- A jaw of an underwater claw swings 36° on this part, which must never pinch it.
- Datum: mid-plane of the jaw; distances along the pivot axis, in mm.
- The jaw's two plastic bushes have a bore of about 6.05 and lie between aluminium cheeks with inner faces at ±4.2 and outer faces at ±14.
- Near cheek: counterbore 6.8 in diameter from -14 to -6.8, then a short cone into a reamed 6 H7 hole.
- Far cheek: 6 H7 to +6.7, then an M4 thread to the outer face.
- Nothing may stand proud of either cheek.
- Load: 2.6 kN across the axis, from the jaw.
- Sea water; removable with a hand key from the near side.
- Quantity: 300 a year.

The pin has to carry 2.6 kN across an 8.4 mm gap and still leave the jaw free. A shoulder screw does both: it tightens against the far seat, not across the gap. The shoulder is 14 mm long, so the head stops 0.5 mm short of the counterbore's floor.

At 5.99 mm diameter the shoulder sees at most 2,600 x 8.4 / 4 / 21.1 = 259 MPa. Cold-drawn 316 bar has a proof stress of 500 MPa and suits sea water. It would corrode the bare aluminium of the reamed holes, though, so the shoulder goes in with a PTFE marine jointing paste that keeps the water out. The shoulder is held between 5.99 and 6.00 mm to fit the reamed holes closely, so the far seat takes most of the shear and spares the 3.1 mm thread neck.

The M4 end is 7 mm long and stops 0.3 mm inside the cheek. It is tightened to 0.8 N m with a medium threadlocker, so that the swinging jaw cannot work it loose; a hand key still undoes it. The 6.5 mm head holds a 3 mm hexagon socket, 2 mm deep, with a drilled pilot that leaves room for the broach's chips. The screw is turned, broached and passivated. A lead-in 0.6 mm long clears the unreamed end of the far hole.

CAD program (CadQuery, mm):

```python
"""Pivot screw. Shoulder screw; z = 0 is the end of the shoulder, which seats in the far cheek, at +6.7 from the jaw's mid-plane.

z rises toward the head, against the brief's direction.
"""

import math

import cadquery as cq

SCREW_CHAMFER = 0.3
PIN_CHAMFER = 0.5
BUSH_BORE = 6
SEAT_PLAY = 0.01  # the shoulder is fitted to its reamed seats
PIVOT_HEAD_D, PIVOT_HEAD_H, PIVOT_KEY, PIVOT_KEY_DEPTH = 6.5, 3.5, 3, 2  # socket for an ISO 2936 key
PIVOT_PILOT_D, PIVOT_PILOT_DEPTH = 3.1, 2.5  # pilot and chip room for the broach
PIVOT_SHOULDER_D, PIVOT_SHOULDER_L = BUSH_BORE - SEAT_PLAY, 14
PIVOT_LEAD = 0.6  # length of the shoulder's lead-in, which clears the unreamed end of the seat
PIVOT_THREAD_D = 4
PIVOT_THREAD_L = 7
PIVOT_NECK_D, PIVOT_NECK_L = 3.1, 1.8

top = PIVOT_SHOULDER_L + PIVOT_HEAD_H
thread_chamfer = (PIVOT_THREAD_D - PIVOT_NECK_D) / 2
profile = [
    (0, -PIVOT_THREAD_L),
    (PIVOT_THREAD_D / 2 - thread_chamfer, -PIVOT_THREAD_L),
    (PIVOT_THREAD_D / 2, -PIVOT_THREAD_L + thread_chamfer),
    (PIVOT_THREAD_D / 2, -PIVOT_NECK_L),
    (PIVOT_NECK_D / 2, -PIVOT_NECK_L),
    (PIVOT_NECK_D / 2, 0),
    (PIVOT_SHOULDER_D / 2 - PIN_CHAMFER, 0),
    (PIVOT_SHOULDER_D / 2, PIVOT_LEAD),
    (PIVOT_SHOULDER_D / 2, PIVOT_SHOULDER_L),
    (PIVOT_HEAD_D / 2, PIVOT_SHOULDER_L),
    (PIVOT_HEAD_D / 2, top - SCREW_CHAMFER),
    (PIVOT_HEAD_D / 2 - SCREW_CHAMFER, top),
    (0, top),
]

key_corner_r = PIVOT_KEY / 2 / math.cos(math.radians(30))
key_corners = [
    (key_corner_r * math.cos(math.radians(a)), key_corner_r * math.sin(math.radians(a)))
    for a in range(0, 360, 60)
]

head_top = cq.Workplane("XY", origin=(0, 0, top))
socket = head_top.polyline(key_corners).close().extrude(-PIVOT_KEY_DEPTH)
pilot = head_top.circle(PIVOT_PILOT_D / 2).extrude(-PIVOT_PILOT_DEPTH)

screw = (
    cq.Workplane("XZ")
    .polyline(profile)
    .close()
    .revolve(360, (0, 0), (0, 1))
    .cut(socket)
    .cut(pilot)
)

result = screw
```
